This cover closes the middle of a pool robot's top, carries two filter lids and holds the pump's outlet. From the robot's centre at floor level (x along, y across, z up), it lies over a deck arched to radius 711.6 mm about z −520. The lids hinge on 3 mm grooved pins at x ±42, z 213, with hinges centred at y ±75; each lid has two 4 mm knuckles per hinge, 4.5 mm either side of that centre. The outlet's flanges have a radius of 47 mm, ears with screws at y ±55, and a stack 5 mm thick whose underside is at z 205; an 81.4 mm duct hangs below. Fixing points lie at x ±90, y ±167, on pads at z 186.8. The filter openings begin at x ±55.8 and reach y ±139.5, and debris must not slip beneath the cover. The side panels' upper edges lie at y ±176 between x ±77. The lids begin at x ±42 within y ±145.6, but stay outside a radius of 51.5 mm round the outlet, and from x ±122 at the deck they take the full width, behind an edge that leans 20° toward the middle. The cover sees sun and pool water. 20,000 are needed a year.

Sun and chlorinated water point to ASA, and the double-curved skin with its hinges to injection moulding. The skin is 2.5 mm thick, and its lower edges stay 0.8 mm above the deck. Around the filter openings thin walls reach down to the deck and keep debris from slipping under the cover. Alone, they would leave gaps of about 6.5 × 12 mm on both sides of the duct and 30 × 11 mm at the cover's four corners near x ±118, y ±165. So a round wall of 47 mm inner radius stands under the outlet's seat, and a straight one crosses each corner at x ±114, both down to the deck. The walls beside the hinges stand at x ±35, 1 mm clear of the slots for the lids' knuckles; at x ±38 each slot would cut a gap of 5 × 1.8 mm in their tops.

The outlet sits in a sunk seat with 0.3 mm of play round its flanges. The seat's floor is 2.5 mm thick, with two screw bosses below, and an 82 mm hole clears the duct. Each of the four fixing screws stands in a well, whose floor rests on its pad.

Every hinge has three knuckles, 9 mm apart, so the lid's two fit between them with 0.5 mm on each side. Their 2.96 mm holes grip the pin, and the lid turns on it. These holes run across the mould's opening direction, so two slides carry their core pins.

CAD program (CadQuery, mm):

```python
"""Top cover."""

import math
import cadquery as cq

WALL = 2.5
THIN = 2
DRAFT = 0.75
SEAM = 0.8  # gap between neighbouring covers
PLAY = 0.3  # running clearance between mouldings
PILOT = 0.8  # hole for a thread-forming screw, in diameters
MEDIUM = 3.5
BODY_X, BODY_Y, BODY_BOW, BODY_CORNER, BODY_LEAN = 189.5, 191.5, 840, 8, 1
SKIN_Z, SHELL_Z = 100, 108
ARCH_Z = -520  # centre of all lengthwise arches
DECK_R, ROOF_R, CROWN, ROOF_EDGE = 711.6, 723.5, 7, 6
WING = [(60, 113), (165, SHELL_Z), (162, 148, 14), (77.4, 140), (76.4, 230)]  # half the side panel
PANEL_TOP_Y = 176  # where the side panel meets the top cover
COVER_SCREW = (90, 167)
PAD_D = 11
PAD_T = 4.4
LID_SPLIT, LID_SLANT = 122, 20  # the seam between cover and lid on the side, and its lean
LID_Y = 145.6
HINGE_X = 42
HINGE_Y = 75
HINGE_Z = 213
LUG_R = 4
LUG_T = 4
LUG_PITCH = 4.5
PIN_D = 3
COVER_LUGS, LID_LUGS = (-2, 0, 2), (-1, 1)  # in pitches from the middle of a hinge
OUTLET_R = 47
OUTLET_Z = 205
OUTLET_SCREW = 55
EAR_R = 6.5
DUCT_R = 38


def slope(degrees):
    return math.tan(math.radians(degrees))


def arch_z(radius, x):
    """Height of a lengthwise arch at x."""
    return ARCH_Z + math.sqrt(radius**2 - x**2)


def rect(length, width, radius=0, at=(0, 0)):
    return [(at[0] + i * length / 2, at[1] + j * width / 2, radius) for i, j in ((-1, -1), (1, -1), (1, 1), (-1, 1))]


def span(u0, u1, v0, v1, radius=0):
    return [(u0, v0, radius), (u1, v0, radius), (u1, v1, radius), (u0, v1, radius)]


def both_sides(half):
    """Half an outline, and its mirror image in u = 0."""
    return [*half, *((-c[0], *c[1:]) for c in half[::-1] if c[0])]


def pair(u, v):
    return [(u, v), (-u, v)]


def opposite(u, v):
    return [(u, v), (-u, -v)]


def four(u, v):
    return [(u, v), (-u, v), (-u, -v), (u, -v)]


def grown(corners, by):
    """The outline moved outward, or inward if by is negative; its radii follow."""
    points = [cq.Vector(c[0], c[1]) for c in corners]
    way = math.copysign(1, sum(p.cross(q).z for p, q in zip(points, points[1:] + points[:1])))
    moved = []
    for before, point, after, corner in zip(points[-1:] + points, points, points[1:] + points[:1], corners):
        a, b = (point - before).normalized(), (after - point).normalized()
        place = point + cq.Vector(a.y + b.y, -a.x - b.x) * (way * by / (1 + a.dot(b)))
        radius = corner[2] if len(corner) > 2 else 0
        moved.append((place.x, place.y, radius and max(radius + by * way * math.copysign(1, a.cross(b).z), 0.3)))
    return moved


def outline(corners, z, on="XY"):
    """A closed outline of lines and tangent arcs, at height z over the plane."""
    points, bends = [cq.Vector(c[0], c[1]) for c in corners], []
    for before, point, after, corner in zip(points[-1:] + points, points, points[1:] + points[:1], corners):
        radius = corner[2] if len(corner) > 2 else 0
        if not radius:
            bends.append((point,))
            continue
        back, ahead = (before - point).normalized(), (after - point).normalized()
        half = back.getAngle(ahead) / 2
        reach = radius / math.tan(half)
        middle = point + (back + ahead).normalized() * (radius / math.sin(half) - radius)
        bends.append((point + back * reach, middle, point + ahead * reach))
    sketch = cq.Workplane(on).workplane(offset=z).moveTo(bends[0][-1].x, bends[0][-1].y)
    for bend in bends[1:] + bends[:1]:
        sketch = sketch.lineTo(bend[0].x, bend[0].y)
        if len(bend) > 1:
            sketch = sketch.threePointArc((bend[1].x, bend[1].y), (bend[2].x, bend[2].y))
    return sketch.close()


def prism(corners, z0, z1, draft=DRAFT, on="XY"):
    """A drafted extrusion from z0 to z1 over the plane: true to its outline at z0, and narrower toward z1."""
    start = outline(corners, z0, on)
    if not draft:
        return start.extrude(z1 - z0)
    end = outline(grown(corners, -abs(z1 - z0) * slope(draft)), z1, on)
    return cq.Workplane(obj=cq.Solid.makeLoft([start.val(), end.val()], True))


def turned(corners, spots=((0, 0),), on="XY"):
    """A profile of (radius, height) revolved about the plane's normal, at each spot."""
    solid = cq.Workplane("XZ").polyline(corners).close().revolve(360, (0, 0, 0), (0, 1, 0)).val()
    return cq.Workplane(on).pushPoints(spots).eachpoint(lambda loc: solid.moved(loc), True).combine()


def boss(d, z0, z1, spots=((0, 0),), draft=DRAFT, on="XY"):
    """A round boss, d across at z0 and narrower toward z1."""
    r = d / 2 - abs(z1 - z0) * slope(draft)
    return turned([(0, z0), (d / 2, z0), (r, z1), (0, z1)], spots, on)


def hole(d, z0, z1, spots=((0, 0),), draft=0, on="XY"):
    return boss(d, z0, z1, spots, draft, on)


def pilot(screw, z0, z1, spots, on="XY"):
    """The cored hole for a thread-forming screw that enters at z0, with its lead-in and draft."""
    r, lead = screw * PILOT / 2 + 0.05, math.copysign(0.4, z1 - z0)
    return turned([(0, z0), (r + 0.4, z0), (r, z0 + lead), (r - abs(z1 - z0) * slope(0.5), z1), (0, z1)], spots, on)


def lug(corners, y, thick, root, tip):
    """An upright web at y with this side outline, thinning from its root to its tip."""
    web = prism(corners, -y - thick, -y + thick, 0, RIGHT)
    return web.intersect(prism(rect(2 * FAR, thick, at=(0, y)), root, tip, 0.6))


RIGHT = "XZ"  # the right side seen from outside: u along the robot, v up
FRONT = "YZ"
FAR = 300  # beyond every piece


def both_ends(part):
    """The part and its copy turned end for end: front and rear, or right and left."""
    return part.union(part.rotate((0, 0, 0), (0, 0, 1), 180))


def arch(radius):
    """All that lies under a lengthwise arch."""
    return (
        cq.Workplane(RIGHT)
        .moveTo(-FAR, arch_z(radius, FAR))
        .threePointArc((0, arch_z(radius, 0)), (FAR, arch_z(radius, FAR)))
        .lineTo(FAR, 0)
        .lineTo(-FAR, 0)
        .close()
        .extrude(FAR, both=True)
    )


def walls(inset):
    """The body's bowed plan, drawn upward with its lean."""
    x, middle = BODY_X - inset, BODY_Y - inset
    y = BODY_Y - BODY_BOW + math.sqrt((BODY_BOW - inset) ** 2 - x**2)
    plan = (
        cq.Sketch()
        .segment((x, -y), (x, y))
        .arc((x, y), (0, middle), (-x, y))
        .segment((-x, y), (-x, -y))
        .arc((-x, -y), (0, -middle), (x, -y))
        .assemble()
        .vertices()
        .fillet(BODY_CORNER + 2 - inset)
    )
    return cq.Workplane("XY", origin=(0, 0, SKIN_Z)).placeSketch(plan).extrude(130, taper=BODY_LEAN)


def roof(inset):
    """All that lies under the crowned roof."""
    edge, wide = ARCH_Z + ROOF_R - inset, BODY_Y + 4
    return (
        cq.Workplane(FRONT)
        .moveTo(-wide, edge)
        .threePointArc((0, edge + CROWN), (wide, edge))
        .lineTo(wide, 50)
        .lineTo(-wide, 50)
        .close()
        .revolve(44, (0, ARCH_Z, 0), (1, ARCH_Z, 0))
        .rotate((0, 0, ARCH_Z), (0, 1, ARCH_Z), -22)
    )


def skin(inset):
    return walls(inset).intersect(roof(inset)).faces(">Z").edges().fillet(ROOF_EDGE - inset)


def pad_z(spot):
    """Underside of the flat screw pad that lies in the deck at this spot."""
    return round(arch_z(DECK_R - WALL / 2, spot[0]) - PAD_T / 2, 1)


def roof_z(x, y):
    return arch_z(ROOF_R + CROWN * (1 - (y / (BODY_Y + 4)) ** 2), x)


def lid_field(by):
    """What the front lid takes of the roof, grown by this much."""
    foot = arch_z(DECK_R, LID_SPLIT)
    side = [
        (LID_SPLIT - by + 20 * slope(LID_SLANT), foot - 20),
        (FAR, foot - 20),
        (FAR, foot + 40),
        (LID_SPLIT - by - 40 * slope(LID_SLANT), foot + 40),
    ]
    return (
        prism(span(HINGE_X - by, FAR, -LID_Y - by, LID_Y + by), SKIN_Z, FAR, 0)
        .union(prism(side, -FAR, FAR, 0, RIGHT))
        .cut(hole(2 * (OUTLET_R + 4.5 - by), 0, FAR))
    )


def outlet_plate(by, z0, z1, draft=DRAFT):
    """The round outlet with its two screw ears, grown by this much."""
    ears = prism(rect(2 * (EAR_R + by), 2 * (OUTLET_SCREW + EAR_R + by), EAR_R + by - 0.5), z0, z1, draft)
    return boss(2 * (OUTLET_R + by), z0, z1, draft=draft).union(ears)


def knuckles(lugs):
    """The knuckles of one lid's two hinges."""
    foot, top = roof_z(HINGE_X, HINGE_Y) - WALL + 0.4, HINGE_Z + LUG_R
    side = [
        (HINGE_X - LUG_R - 0.15, foot),
        (HINGE_X + LUG_R + 0.15, foot),
        (HINGE_X + LUG_R, top, 2.8),
        (HINGE_X - LUG_R, top, 2.8),
    ]
    return [lug(side, way * HINGE_Y + k * LUG_PITCH, LUG_T, foot - 3, top + 5) for way in (1, -1) for k in lugs]


def lid_lug_spots():
    return [(x, y + k * LUG_PITCH) for x, y in four(HINGE_X, HINGE_Y) for k in LID_LUGS]


cover = skin(0).cut(skin(WALL)).cut(arch(DECK_R + SEAM))

# walls down to the deck that keep debris out: beside each filter opening, across the cover's corners and round the duct
guards = both_ends(
    prism(span(HINGE_X - 7.8, LID_SPLIT - 6, -LID_Y - 2.8, LID_Y + 2.8), 215, 175, 0.5)  # clear of the slots for the lids' knuckles
    .union(prism(span(LID_SPLIT - 8.8, LID_SPLIT - 7, -BODY_Y, BODY_Y), 215, 175, 0.5))  # across the corners
    .cut(prism(span(HINGE_X - 6, LID_SPLIT, -LID_Y - 1, LID_Y + 1), 215, 175, -0.5))
)
guards = (
    guards.union(boss(2 * (OUTLET_R + 1.8), 215, 170, draft=0.6))  # round the duct, under the outlet's seat
    .cut(hole(2 * OUTLET_R, 215, 170, draft=-0.6))
    .intersect(skin(WALL / 2).cut(arch(DECK_R)))
)
cover = cover.union(guards)

cover = cover.cut(both_ends(lid_field(SEAM / 2)))
cover = cover.cut(both_ends(prism(grown(both_sides(WING), SEAM), PANEL_TOP_Y - SEAM, FAR, 0, RIGHT)))

# sunk seat of the outlet, and wells for the cover's screws
seats = (
    outlet_plate(PLAY + THIN + 0.3, 215, OUTLET_Z - WALL)
    .union(boss(PAD_D + 0.6, 215, pad_z(COVER_SCREW) + PAD_T, four(*COVER_SCREW)))
    .intersect(skin(WALL / 2))
)
cover = (
    cover.union(seats)
    .cut(outlet_plate(PLAY, OUTLET_Z, 215, -DRAFT))
    .cut(hole(2 * (DUCT_R + WALL + 0.5), 170, FAR))
    .union(boss(2 * MEDIUM + 0.5, OUTLET_Z - WALL, arch_z(DECK_R, 0), opposite(0, OUTLET_SCREW)))
    .cut(pilot(MEDIUM, OUTLET_Z, 190, opposite(0, OUTLET_SCREW)))
    .cut(hole(2 * MEDIUM + 0.5, pad_z(COVER_SCREW) + PAD_T + WALL, 215, four(*COVER_SCREW), -DRAFT))
    .cut(hole(MEDIUM + 0.5, 170, 215, four(*COVER_SCREW)))
)

for knuckle in knuckles(COVER_LUGS):
    cover = cover.union(both_ends(knuckle))
cover = cover.cut(hole(PIN_D - 0.04, -FAR, FAR, pair(HINGE_X, HINGE_Z), on=RIGHT))

slot_z = roof_z(HINGE_X, HINGE_Y) - 4
cover = cover.cut(
    cq.Workplane("XY", origin=(0, 0, slot_z))
    .pushPoints(lid_lug_spots())
    .rect(2 * LUG_R + 2, 2 * LUG_PITCH - LUG_T)
    .extrude(FAR - slot_z)
)

result = cover
```
